A mushroom knife's brush swings half a turn out of the butt, and this piece carries the bristles. It turns in a 3.33 mm channel between steel liners, on a 3.96 mm pivot. With the pivot as datum and the stowed bristles pointing to -x, the butt's rim lies 9 mm away on the +x side, and the bristles must stand wholly past it when swung out. The handle's lower edge passes at y = -14.4 where x = -14.5, and a thumb must find a hold beyond it and may push with 50 N. A flat tuft with a root of 25.9 x 0.9 x 3 mm is glued in. So is a 2 mm dowel, 10 mm from the pivot at right angles to the bristles, which meets end stops. A wave washer and shim, 10 x 16 mm and together 1 mm high when working, must press the piece on one liner with 30 N. It gets wet and dries again; 20,000 a year.

Oak-faced plywood, 3 mm thick, is routed to shape and oiled. The face grain runs along the bristles, and the cross ply keeps the thumb hook from splitting off. The 4.3 mm bore leaves 0.34 mm on the pivot for swelling.

The bristles' face is 14.5 mm from the pivot, so it stands 5 mm past the butt after half a turn. The hook reaches about 6 mm beyond the handle's edge for the thumb, with a notch 2.3 mm deep beside it.

The rings need 1 mm and the channel leaves only 0.33 mm beside the wood. They sit in a ring recess 0.67 mm deep, round a 9.7 mm boss that centres them.

The tuft's socket is 26 x 1 mm and 3 mm deep, with a 1 mm cheek on each side. The dowel's hole is 2.1 mm, for glue. A 50 N push at 25 mm puts 125 N on the dowel, or 21 MPa on the wood.

The model, in CadQuery:

```python
"""Brush holder."""

import cadquery as cq

BLADE_T = 2.5
WASHER_T = 0.4
SIDE_PLAY = 0.03  # the blade's pivot is peened down on a feeler of this thickness
CHANNEL = BLADE_T + 2 * WASHER_T + SIDE_PLAY  # the gap between the liners
STOP_D = 2
FACE_X, NOTCH_X = -14.5, -12.2
HOLDER = [(FACE_X, 17, 1.8), (3.3, 18, 18), (12.6, -8.5, 15), (-2.2, -16.5, 20), (FACE_X, -20.7, 0.6),
          (FACE_X, -17, 0.5), (NOTCH_X, -17, 0.8), (NOTCH_X, -14.8, 0.8), (FACE_X, -14.8, 0.5)]
HOLDER_T, HOLDER_BORE = 3, 4.3  # oak-faced plywood, whose cross ply carries the hook
WAVE_D = 16
WAVE_H = 0.8
SHIM_BORE, SHIM_T = 10, 0.2  # DIN 988, 10 x 16
RECESS_D, BOSS_D, RECESS_FLOOR = WAVE_D + 0.4, SHIM_BORE - 0.3, CHANNEL - WAVE_H - SHIM_T  # the boss is the rings' 10 mm shaft
STOP_R = 10
SOCKET_Y, SOCKET_L, SOCKET_W, SOCKET_DEPTH, GLUE_PLAY = 0.5, 26, 1, 3, 0.1  # one flat tuft is glued into the holder's face


def outline(corners):
    """A sketch from corners (x, y, radius)."""
    points = [c[:2] for c in corners]
    sketch = cq.Sketch().polygon(points + points[:1])
    for x, y, radius in corners:
        if radius:
            sketch = sketch.reset().vertices(cq.selectors.NearestToPointSelector((x, y, 0))).fillet(radius)
    return sketch.reset()


recess = (
    cq.Workplane("XY", origin=(0, 0, RECESS_FLOOR))
    .circle(RECESS_D / 2)
    .circle(BOSS_D / 2)
    .extrude(HOLDER_T)
)
bore = cq.Workplane("XY").circle(HOLDER_BORE / 2).extrude(HOLDER_T)
stop_hole = cq.Workplane("XY").center(0, STOP_R).circle((STOP_D + GLUE_PLAY) / 2).extrude(HOLDER_T)
socket = (
    cq.Workplane("YZ", origin=(FACE_X, SOCKET_Y, HOLDER_T / 2))
    .slot2D(SOCKET_L, SOCKET_W)
    .extrude(SOCKET_DEPTH)
)

result = (
    cq.Workplane("XY")
    .placeSketch(outline(HOLDER))
    .extrude(HOLDER_T)
    .cut(recess)
    .cut(bore)
    .cut(stop_hole)
    .cut(socket)
)
```
